High on the front of an autonomous scrubber a blue status lamp shines level ahead through a window in the plastic skin. The housing fills that window and holds the lamp. Seen from the front, the window is 68 mm high, 98 mm wide at its foot and 84 mm at its top, with corners of 12 mm radius at the foot and 14 mm at the top. The skin is 6 mm thick and leans back 15.5°. A steel mast runs parallel to it, 70 mm behind its outer face, with two M4 threads 108 mm apart at the window's mid height. The self-adhesive lamp has the same shape, 59 mm high, 76 to 88 mm wide and 13 mm deep, with corners of 7.5 mm radius at the foot and 9.5 mm at the top, and its 4 mm lead comes from behind. The skin is put on last, from the front. Mould tools have no slides. We build 200 machines a year.

The lamp must face level although skin and mast both lean. The housing therefore has a recess with an upright floor, 16 mm behind the face at the window's top edge and 35 mm at its foot. Even at the top the 13 mm lamp stays behind the skin.

It is an ABS shell with 2.5 mm walls, open at the back and flush with the skin in front. Only round the recess does the wall differ: drafted on both faces, it thins from 3.2 mm at the floor to just under 2 mm at the front edge of the foot. Injection moulding gives the thin recess and the fixing ears in one shot, though the tool has to last several years of production to pay.

Outer walls and recess both have 1° of draft along the machine, so the tool simply opens fore and aft. The ears' holes run the same way, at a slant to the screws, and are 5.2 mm wide so that M4 still passes. This also leaves play to centre the housing in its gap, which the draft widens from 0.5 mm at the top to 0.9 mm at the foot.

The ears lie on the mast, hidden behind the skin. An 8 mm hole in the floor passes the lead.

The part in FreeCAD (millimetres):

```python
"""Lamp housing, drawn in its place on the machine: x forward, y left, z up, origin on the floor under the rear axle."""

import FreeCAD as App
import Part
from FreeCAD import Vector
from math import cos, radians, sin, tan

WALL = 6
NOSE_X, NOSE_KNEE_Z, NOSE_LEAN = 1262, 645, 15.5
WINDOW = [(-49, 1150, 12), (-42, 1218, 14)]
MAST_DEPTH = 70
BEZEL_WALL = 2.5
DRAFT = 1
EAR = 8
EAR_HOLE = 5.2
FORE = Vector(1, 0, 0)
SIDES = (-1, 1)  # right, left


def outline(corners, x, inset=0.0):
    """A closed wire through (y, z, corner radius), across the x axis."""
    points = [Vector(x, y, z) for y, z, _ in corners]
    arcs = []
    for i, point in enumerate(points):
        radius = corners[i][2]
        a = (points[i - 1] - point).normalize()
        b = (points[(i + 1) % len(points)] - point).normalize()
        # the inward normals of the two sides that meet here
        normal_a = (b - a * a.dot(b)).normalize()
        normal_b = (a - b * a.dot(b)).normalize()
        middle = normal_a + normal_b
        centre = point + middle * (radius / (1 + normal_a.dot(normal_b)))
        middle.normalize()
        r = radius - inset
        arcs.append(Part.Arc(centre - normal_a * r, centre - middle * r, centre - normal_b * r))
    edges = []
    for i, arc in enumerate(arcs):
        edges.append(Part.LineSegment(arcs[i - 1].EndPoint, arc.StartPoint).toShape())
        edges.append(arc.toShape())
    return Part.Wire(edges)


def oblong(us, vs, radius=0):
    return [(us[0], vs[0], radius), (us[1], vs[0], radius), (us[1], vs[1], radius), (us[0], vs[1], radius)]


def both_sides(half):
    """An outline from one half of it, mirrored in its first coordinate."""
    return [*half, *[(-y, z, r) for y, z, r in reversed(half)]]


BROW = App.Placement(Vector(NOSE_X, 0, NOSE_KNEE_Z), App.Rotation(Vector(0, 1, 0), 90 - NOSE_LEAN))


def brow_x(z, depth=0.0):
    """The x of the brow at a height, or of a plane that lies this deep behind it."""
    lean = radians(NOSE_LEAN)
    return NOSE_X - ((z - NOSE_KNEE_Z) * sin(lean) + depth) / cos(lean)


def slab(depth, thickness):
    """A layer parallel to the brow, from this deep behind it forward."""
    return Part.makeBox(700, 200, thickness, Vector(-700, -100, -depth)).transformed(BROW.toMatrix())


LAMP_FLOOR = Vector(brow_x(WINDOW[1][1]) - 16, 0, sum(c[1] for c in WINDOW) / 2)
BEZEL_SCREW = (54, 1184)  # (y, z) on the mast


def drafted(corners, x, inset, start, end, sense=1):
    """A prism from start to end that has this outline at x, and narrows forward (1) or backward (-1) by the draft."""
    slope = sense * tan(radians(DRAFT))
    return Part.makeLoft([outline(corners, at, inset + (at - x) * slope) for at in (start, end)], True, True)


def bezel():
    """What fills the window of the nose, from its front back to two ears on the mast."""
    y, z = BEZEL_SCREW
    window = both_sides(WINDOW)
    x = brow_x(WINDOW[1][1], WALL)

    form = drafted(window, x, 0.5, x - 100, x + 100).common(slab(MAST_DEPTH, MAST_DEPTH))
    recess = drafted(window, LAMP_FLOOR.x, BEZEL_WALL + 1, LAMP_FLOOR.x, LAMP_FLOOR.x + 100, -1)
    form = form.cut(recess)

    ears = Part.Face(outline(oblong((-y - EAR, y + EAR), (z - EAR, z + EAR), EAR / 2), 0)).extrude(FORE * NOSE_X)
    form = form.fuse(ears.common(slab(MAST_DEPTH, BEZEL_WALL))).removeSplitter()

    # the room inside, open at the mast
    room = drafted(window, x, 0.5 + BEZEL_WALL, x - 100, LAMP_FLOOR.x - BEZEL_WALL)
    shell = form.cut(room)

    lean = radians(NOSE_LEAN)
    hole_x = brow_x(z, MAST_DEPTH) + BEZEL_WALL / 2 * cos(lean)
    hole_z = z + BEZEL_WALL / 2 * sin(lean)
    for s in SIDES:
        shell = shell.cut(Part.makeCylinder(EAR_HOLE / 2, 10, Vector(hole_x - 5, s * y, hole_z), FORE))
    return shell


def make_lamp_housing():
    bore = Part.makeCylinder(8 / 2, BEZEL_WALL + 2, LAMP_FLOOR - FORE * (BEZEL_WALL + 1), FORE)
    return bezel().cut(bore).removeSplitter()


result = make_lamp_housing()
Part.show(result)
```
